- One threaded part for all three hand screws on a folding stool: 60,000 a year.
- Each turns in an M8 tapped boss and pushes its tip against a plastic sleeve, a plastic liner or a steel pad.
- Datum: the tip when tight. The bosses' outer faces are 12.4 to 14.7 mm from it.
- A zinc grip is cast round the outer end. The larger of two grips comes 7 mm down the shank from the grip's anchor, and must still clear the boss.
- The anchor must not turn or pull out of the zinc.
- Finger-tight only, but used at every gig.

At 60,000 a year this is a cold-headed part with a rolled thread, in 23MnB4 bolt steel, nickel-plated.

Length comes from the deepest boss and the larger grip: 14.7 + 7 = 21.7 mm. With 24.5 mm under the head, at least 2.8 mm stays free, and the same stud serves all three places.

The tip is a plain pin, 6 mm across and 3 mm long. It is smaller than the thread's core, so it passes through the tapped hole, and any burr it picks up can't jam the thread. It also presents a flat end to the plastic, where a thread end would chew it.

The head is 9 mm across and 4 mm high, with eased edges. Its step over the M8 shank stops the stud pulling out of the zinc. A smooth head could still spin in its grip, so this one has a straight knurl of 0.8 mm pitch, rolled to 9 mm across the crests. The knurl's roots, 8.3 mm across, still stand proud of the shank.

The part in CadQuery (millimetres):

```python
"""Stud. M8 with a pin end; the knurled head is cast into a knob or a wing. The thread is not drawn."""

import cadquery as cq

thread = 8
stud_len, dog_d, dog_len, stud_head_d, stud_head_h = 24.5, 6, 3, 9, 4
knurl_ribs, knurl_depth = 35, 0.35  # 0.8 pitch round the head


def stud_profile(shank_d):
    """Half section, with the underside of the head at z = 0."""
    dog, shank, head, neck = dog_d / 2, shank_d / 2, stud_head_d / 2, dog_len - stud_len
    return [(0, -stud_len), (dog - 0.4, -stud_len), (dog, 0.4 - stud_len), (dog, neck), (dog + 0.3, neck), (shank, neck + 0.5), (shank, 0),
            (head - 0.3, 0), (head, 0.3), (head, stud_head_h - 0.4), (head - 0.4, stud_head_h), (0, stud_head_h)]


stud = (
    cq.Workplane("XZ")
    .polyline(stud_profile(thread))
    .close()
    .revolve(360, (0, 0, 0), (0, 1, 0))
)

knurl = (  # 90 degree grooves, which run out under the head and clear the shank
    cq.Workplane("XY", origin=(0, 0, -1))
    .polarArray(stud_head_d / 2 + 0.05, 0, 360, knurl_ribs)
    .polygon(4, 2 * (knurl_depth + 0.05))
    .extrude(stud_head_h + 1)
)

result = stud.cut(knurl)
```
